- Closes the open end of a small air cylinder and stops the piston there.
- Datum: the outer face, z pointing into the cylinder.
- Housing: a 12 mm mouth that steps down to the 11 mm bore at z 1.6.
- Retaining ring DIN 472, 12 × 1, bears on the outer face.
- Piston: a 6.5 mm boss must stop at z 5.
- Air drilling in the bore wall at z 5.4 to 6.6, to be left free.
- Seal: O-ring 9 × 1 against the bore.
- Load: about 80 N outward, from the piston or from 8 bar of air.
- It has to be drawn out from outside for service.
- Quantity: 800 a year, used indoors.

Nothing slides on the cap and 80 N is a small load, so anodised 6061-T6 is enough. It is turned from bar and then faced and tapped in a second chucking.

The flange is 11.85 mm across and 1.45 mm thick, which leaves 0.15 mm before the housing's step. The cap therefore always rests outward on the retaining ring, and its 5 mm length sets the piston's stop. The 10.9 mm spigot carries the O-ring in a groove with a 9.4 mm floor. The gap there is 0.8 mm, a 20% squeeze, which suits a seal that stands still.

A blind M3 thread in the outer face takes a screw to pull the cap out. Its drilled hole ends 0.8 mm short of the inner face, so the cap stays airtight.

The part in build123d (millimetres):

```python
"""End cap."""

import math
from build123d import *

M3 = 3
M3_CORE = 2.5
DRILL_POINT = 140
EDGE = 0.3  # edge break
LEAD = 0.2  # lead-in of the tapped hole
BORE_D = 11
MOUTH_D, MOUTH_DEPTH = 12, 3.6
RING_GROOVE_Z = 1
RING_T = 1
CAP_Z = RING_GROOVE_Z + RING_T  # the air presses cap and ring against the groove's outer flank
CAP_FLANGE_D, CAP_FLANGE_T = MOUTH_D - 0.15, MOUTH_DEPTH - CAP_Z - 0.15
CAP_D, CAP_L = BORE_D - 0.1, 5
CAP_GROOVE_D, CAP_GROOVE_Z, CAP_GROOVE_W = 9.4, 2.7, 1.4
PULL_THREAD, PULL_DRILL_DEPTH = 2.9, 3.7  # blind M3: a screw draws the cap out


def point_length(diameter):
    """Length of a drill's point."""
    return diameter / 2 / math.tan(math.radians(DRILL_POINT / 2))


ON_BASE = (Align.CENTER, Align.CENTER, Align.MIN)


def blind_hole(diameter, depth):
    """A drilled hole with its point, at the current locations."""
    Hole(diameter / 2, depth)
    with Locations(Pos(0, 0, -depth) * Rot(180, 0, 0)):
        Cone(diameter / 2, 0, point_length(diameter), align=ON_BASE, mode=Mode.SUBTRACT)


def sunk_hole(diameter, depth, sink=None):
    """A hole with a 90 degree lead-in, at the current locations."""
    CounterSinkHole(diameter / 2, (sink or diameter + 2 * LEAD) / 2, depth, 90)


def rims(part, radius):
    """The circular edges of that radius, from the lowest up."""
    return part.edges().filter_by(GeomType.CIRCLE).filter_by(lambda e: abs(e.radius - radius) < 1e-4).sort_by(Axis.Z)


with BuildPart() as cap:
    Cylinder(CAP_FLANGE_D / 2, CAP_FLANGE_T, align=ON_BASE)
    Cylinder(CAP_D / 2, CAP_L, align=ON_BASE)
    chamfer(rims(cap, CAP_D / 2)[-1], EDGE)
    with BuildSketch(Plane.XZ):
        with Locations((CAP_GROOVE_D / 2, CAP_GROOVE_Z)):
            Rectangle(CAP_D / 2, CAP_GROOVE_W, align=Align.MIN)
    revolve(axis=Axis.Z, mode=Mode.SUBTRACT)
    with Locations(Rot(180, 0, 0)):
        blind_hole(M3_CORE, PULL_DRILL_DEPTH)
        sunk_hole(M3, PULL_THREAD)

result = cap.part
```
